- Lifts a magazine of microplates out of an instrument by hand, and folds down out of the way.
- Datum: pivot axis, level, crossing the magazine's centre.
- Pivots: a 7.1 mm post on each of two outer walls, whose faces are 134 mm apart. Each post stands 3.5 mm out and is closed by a 12 mm washer.
- The magazine's rim is 33 mm above the axis and reaches 46.4 mm to either side. The part must swing over it, because plates are loaded from the top.
- Folded, it lies on a strap whose upper edge is 8 mm below the axis and whose outer face is 66 mm out. The next magazine's wall stands 67.6 mm out.
- Load: 41 N, a full magazine: 11 N of its own and 30 N of plates.
- Wiped with 70% ethanol. 800 a year.

To swing over the rim, the grip must clear its corner, which is √(46.4² + 33²) = 57 mm from the axis. I put the grip's outer face at 66 mm, flush with the strap and clear of the next magazine. Its inner face is then at 64 mm, and a raised handle leaves 31 mm above the rim for fingers.

The part is a U of 2 mm sheet, 16 mm wide, laser-cut and folded twice. Half that width is 8 mm, so it lies level on the strap.

The grip bends across its thin side. Taken as a free beam, it sees 41 x 137 / 4 = 1,400 Nmm on 10.7 mm³, or 131 MPa, 56% of the yield of S235. It sags just under 1 mm; aluminium would sag three times as far.

The 7.5 mm holes turn freely on the posts, and the legs run 0.4 mm off the walls. Paint protects the steel.

CAD program (CadQuery, mm):

```python
"""Handle."""

import cadquery as cq

CLINCH = {3: 4.2, 4: 7.1}  # shanks of self-clinching standoffs
SHAFT_L = 129
CHANNEL_T = 2.5
CHANNEL_Y = SHAFT_L / 2 + CHANNEL_T
HANDLE_W = 16
HANDLE_T = 2
HANDLE_REACH = 66

y = CHANNEL_Y + 0.4 + HANDLE_T
handle = (
    cq.Workplane("XY", origin=(0, 0, -HANDLE_W / 2))
    .polyline([
        (10, y),
        (-HANDLE_REACH, y),
        (-HANDLE_REACH, -y),
        (10, -y),
        (10, -y + HANDLE_T),
        (-HANDLE_REACH + HANDLE_T, -y + HANDLE_T),
        (-HANDLE_REACH + HANDLE_T, y - HANDLE_T),
        (10, y - HANDLE_T),
    ])
    .close()
    .extrude(HANDLE_W)
)
# bent at a radius of one thickness
handle = handle.edges("|Z").edges(">>X[1]").fillet(HANDLE_T)
handle = handle.edges("|Z").edges("<X").fillet(2 * HANDLE_T)
handle = handle.edges("|Y").edges(">X").fillet(7)

handle = handle.cut(
    cq.Workplane("XZ", origin=(0, y, 0)).circle((CLINCH[4] + 0.4) / 2).extrude(2 * y)
)
handle = handle.cut(
    cq.Workplane("YZ", origin=(-HANDLE_REACH, 0, 0))
    .rarray(85, HANDLE_W + 1, 2, 2)
    .circle(2.5 / 2)
    .extrude(HANDLE_T)
)  # nicks in the edges

result = handle
```
